The torch bracket of a welding robot is live in a fault, and the robot's tool flange must not be. Design the piece that goes between them. Heat and spatter reach it.

Datum is the flange's face and axis. The steel flange is 50 mm across, with a centring recess of 25 mm, 9.5 mm deep, of which the screw heads on its floor leave 6.5 mm free. It has four M6 threads on a 40 mm circle, at 45 degrees to x, and a 6 mm insulating dowel at x = 20 mm that runs through into the bracket. The bracket is aluminium, 50 mm wide in y, longer in x, with a recess of 25 mm, 7 mm deep, and the same screw and dowel pattern. Its screws are insulated on the bracket's side. You may use up to 15 mm between the two faces; the bracket will follow.

Worst loads are 43 N m tilting and 23 N m twisting. The torch must come back to the same place after removal. 400 a year.

It must insulate, yet hold the torch as truly as metal would. A soft thermoplastic would creep under the screws near a hot torch, so I take phenolic laminate and turn it from rod.

The disc is 12 mm thick and 56 mm across. Standing 3 mm proud of the flange, it makes the outside surface path from flange to bracket about 3 + 12 = 15 mm, which gives some reserve when spatter and dust settle on it.

A pilot on each side, 24.97 mm across and 5 mm long, centres it in the flange and centres the bracket on it. Both are turned about one axis and neither reaches the bottom of its recess, so the flat faces carry the load. Four 6.6 mm holes pass the screws, and a 6.1 mm hole passes the dowel.

With four M6 at 8 kN the pressure is 32,000 / 1,300 mm² = 25 MPa. The 43 N m of tilt changes that by under 5 MPa, so the joint stays closed.

The part in CadQuery (millimetres):

```python
"""Insulator."""

import cadquery as cq

LEAD_IN = 0.5  # chamfer at every seat and spigot
SLIP = 0.03
CLEARANCE = {3: 3.4, 4: 4.5, 5: 5.5, 6: 6.6, 8: 9, 10: 11, 12: 13.5, 14: 15.5}
FLANGE_PCD = 40
FLANGE_RECESS = 25
FLANGE_DOWEL = 6
INSULATOR_D = 56
INSULATOR_T = 12
INSULATOR_PILOT = 5

pilots = (
    cq.Workplane("XY", origin=(0, 0, -INSULATOR_PILOT))
    .circle((FLANGE_RECESS - SLIP) / 2)
    .extrude(INSULATOR_T + 2 * INSULATOR_PILOT)
    .edges("%CIRCLE")
    .chamfer(LEAD_IN)
)

top = cq.Workplane("XY", origin=(0, 0, INSULATOR_T))

result = (
    cq.Workplane("XY")
    .circle(INSULATOR_D / 2)
    .extrude(INSULATOR_T)
    .edges("%CIRCLE")
    .chamfer(LEAD_IN)
    .union(pilots)
    .copyWorkplane(top)
    .polarArray(FLANGE_PCD / 2, 45, 360, 4)
    .hole(CLEARANCE[6], INSULATOR_T + 1)
    .copyWorkplane(top)
    .pushPoints([(FLANGE_PCD / 2, 0)])
    .hole(FLANGE_DOWEL + 0.1, INSULATOR_T + 1)
)
```
